Please design the low rim that closes the gap between a warehouse robot's body and the floor. This job is one half, from nose to tail; two per robot, 3,000 a year.

Datum: the robot's middle, heights from the ground. The outside must be flush with the cover above: a 535 mm radius, cut by a flat 415 from the centre plane, with 30 mm corner radii. The cover's lower edge is at 49. The steel floor plate lies at 21 to 25, and its edge will be cut to suit you. Ramps and steps need 15 mm of ground clearance.

It carries:
- bumper rails at nose and tail, on M3 screws 14° and 42° from the long axis, height 36
- one bumper's 8 mm plug sleeve, 47° from the nose, height 36
- two M4 cover screws in the flat, 150 each side of the middle, height 39, heads flush because shelf legs pass close by

Expect knocks at creeping speed.

A long, thin, curved rim with constant height is a strip. It is laser cut from 3 mm S355, rolled to the 535 mm arcs, bent on a press brake at the two 30 mm corners, which are too tight for the rolls, and stitch-welded from inside to the floor plate, which holds its shape.

It stands from 20 to 48 mm. That gives 5 mm more ground clearance than asked, hides the floor plate's edge and leaves a 1 mm seam under the cover.

Three millimetres gives the M3 bumper screws one diameter of thread. It also takes the M4 countersinks, which are about 2.2 mm deep, so the cover screws lie flush.

The half stops 0.25 mm short of the centre plane. The 0.5 mm gap between halves takes up scatter from rolling. The bumper threads are symmetrical, and there is a single 8.5 mm plug hole toward the nose. Turned half round, the same piece makes the other side and puts its plug hole at the tail. All holes are drilled and tapped once the frame is welded, so rolling can't shift them.

The model, in CadQuery:

```python
"""Skirt, left half. The nose points to -x and the robot's left is -y; z = 0 is the ground."""

import cadquery as cq

BODY_R, HALF_W, CORNER_R = 535, 415, 30  # in plan: a circle about the robot's middle, cut by two flats
FLOOR_GAP, SKIRT_TOP, SKIRT_T, SKIRT_GAP = 20, 48, 3, 0.5
BUMPER_Z = 36
RAIL_SCREWS = (-42, -14, 14, 42)
EDGE_LEAD_ANGLE = 47
COVER_BLOCK_X = 150
COVER_SCREW_Z = 39
CLEAR = {3: 3.4, 4: 4.5, 5: 5.5, 6: 6.6, 8: 9, 10: 11}
SINK = 2.24  # ISO 10642 head over thread
SIDES = (-1, 1)


def radial(angle, z, d):
    """A cutter for a hole through the skirt, square to its round wall."""
    return (
        cq.Workplane("YZ", origin=(BODY_R - SKIRT_T - 0.5, 0, z))
        .circle(d / 2)
        .extrude(SKIRT_T + 1)
        .rotate((0, 0, 0), (0, 0, 1), angle)
    )


def plan(inset=0):
    """The body's plan, as high as the skirt."""
    base = cq.Workplane("XY", origin=(0, 0, FLOOR_GAP))
    height = SKIRT_TOP - FLOOR_GAP
    flats = base.rect(3 * BODY_R, 2 * (HALF_W - inset)).extrude(height)
    return (
        base.circle(BODY_R - inset)
        .extrude(height)
        .intersect(flats)
        .edges("|Z")
        .filter(lambda e: abs(e.Center().y) > 1)
        .fillet(CORNER_R - inset)
    )


right_half = (
    cq.Workplane("XY", origin=(0, -SKIRT_GAP / 2, FLOOR_GAP))
    .box(3 * BODY_R, BODY_R, SKIRT_TOP - FLOOR_GAP, centered=(True, False, False))
)
skirt = plan().cut(plan(SKIRT_T)).cut(right_half)

for a in RAIL_SCREWS:
    skirt = skirt.cut(radial(a if a < 0 else a - 180, BUMPER_Z, 3))
skirt = skirt.cut(radial(EDGE_LEAD_ANGLE - 180, BUMPER_Z, 8.5))

# the cover's screws, flush and painted
skirt = (
    skirt.copyWorkplane(cq.Workplane("XZ", origin=(0, -HALF_W, COVER_SCREW_Z)))
    .pushPoints([(e * COVER_BLOCK_X, 0) for e in SIDES])
    .cskHole(CLEAR[4], SINK * 4, 90, depth=SKIRT_T + 0.5)
)

result = skirt
```
